Join a rear wheel of a small inspection car to its steel axle shaft. Measured outward from the car's middle, the last bearing ends at 60.6 mm; the shaft runs on at 3 mm diameter to 71.3 mm, then at 2.7 mm, with a knurl 2.9 mm over the crests, to its tip at 79 mm. The wheel's middle lies at 75.5 mm. Its hub has a hexagonal socket 7.2 mm across flats, from 78 to 86 mm, closed by a floor 2.5 mm thick with a 2.9 mm hole on the axis. The joint must carry 0.3 N m with the wheel jammed, and 40 N on the tyre, either radially or sideways at 38 mm radius. Wheels come off for cleaning; ten joints a year are needed.

The joint is a sleeve pressed on the shaft for good, with the wheel screwed to its outer end. It is turned from acetal, 8 mm across and 25.2 mm long, and starts 0.2 mm clear of the bearing.

The bore has three steps. The first is 2.95 mm and grips the full 3 mm shaft, so the steel carries the bending. Then 2.65 mm presses on the knurl, which takes the torque. The last 7 mm is a 2.1 mm pilot for the wheel's 2.6 mm tapping screw.

The outer 8.2 mm is milled to a hexagon 7 mm across flats, with 0.2 mm of play in the socket. It is slightly longer than the socket, so the screw clamps the wheel's floor on the tip.

Beyond the shaft's tip the plastic works alone. A sideways blow gives 40 × 38 = 1,520 N mm there, about 42 MPa, and acetal yields near 65. The tip is chamfered by 0.8 mm to find the socket.

The model, in CadQuery:

```python
"""Hex end. z points outward from its inner end, which lies 60.8 mm from the car's middle."""

import math

import cadquery as cq

TRACK = {"rear": 151, "front": 146}
HEX_AF, HEX_FROM, HEX_TO, JOURNAL_D = 7, 2.5, 10.5, 8  # wheel hexagon, outboard of the middle of the wheel
SCREW_PILOT = 2.1
END_FLOAT = 0.2
LEAD_IN = 0.3
END_L = 7.7
END_BORE = 2.65
REAR_END = 59
BUSH_COLLAR = 1.5
BUSH_OUT = 0.1 + BUSH_COLLAR  # the bearing's outer end, from the outer face of the housing wall that holds it
REAR_HUB_X = REAR_END + BUSH_OUT + END_FLOAT
HEX_END_L, HEX_L, HEX_EDGE = TRACK["rear"] / 2 + HEX_TO - REAR_HUB_X, HEX_TO - HEX_FROM + END_FLOAT, 0.8
SLEEVE_L, SLEEVE_BORE = 10.5, 2.95  # the rear shaft runs on at full size inside each hex end, and its tip passes the wheel's middle


def turned(profile):
    """A profile of (radius, height), revolved about z."""
    return cq.Workplane("XZ").polyline(profile).close().revolve(360, (0, 0), (0, 1))


def bored(d, z0, z1):
    """A through hole along z with a lead-in at both ends."""
    r = d / 2
    return turned([(0, z0), (r + LEAD_IN, z0), (r, z0 + LEAD_IN), (r, z1 - LEAD_IN), (r + LEAD_IN, z1), (0, z1)])


def wheel_hexagon(end):
    """The flats on the end of a journal."""
    return (
        cq.Workplane("XY", origin=(0, 0, end - HEX_L))
        .circle(JOURNAL_D)
        .polygon(6, HEX_AF / math.cos(math.pi / 6))
        .extrude(HEX_L)
    )


def drilled(start, depth, d):
    """A blind hole along z with a lead-in; it ends in the drill's point."""
    end = start + depth
    return turned([(0, start), (d / 2 + LEAD_IN, start), (d / 2, start + LEAD_IN), (d / 2, end), (0, end + 0.3 * d)])


r = JOURNAL_D / 2
result = (
    turned([(0, 0), (r, 0), (r, HEX_END_L - HEX_EDGE), (r - HEX_EDGE, HEX_END_L), (0, HEX_END_L)])
    .cut(wheel_hexagon(HEX_END_L))
    .cut(bored(SCREW_PILOT, 0, HEX_END_L))
    .cut(drilled(0, SLEEVE_L + END_L, END_BORE))
    .cut(drilled(0, SLEEVE_L + LEAD_IN, SLEEVE_BORE))
)
```
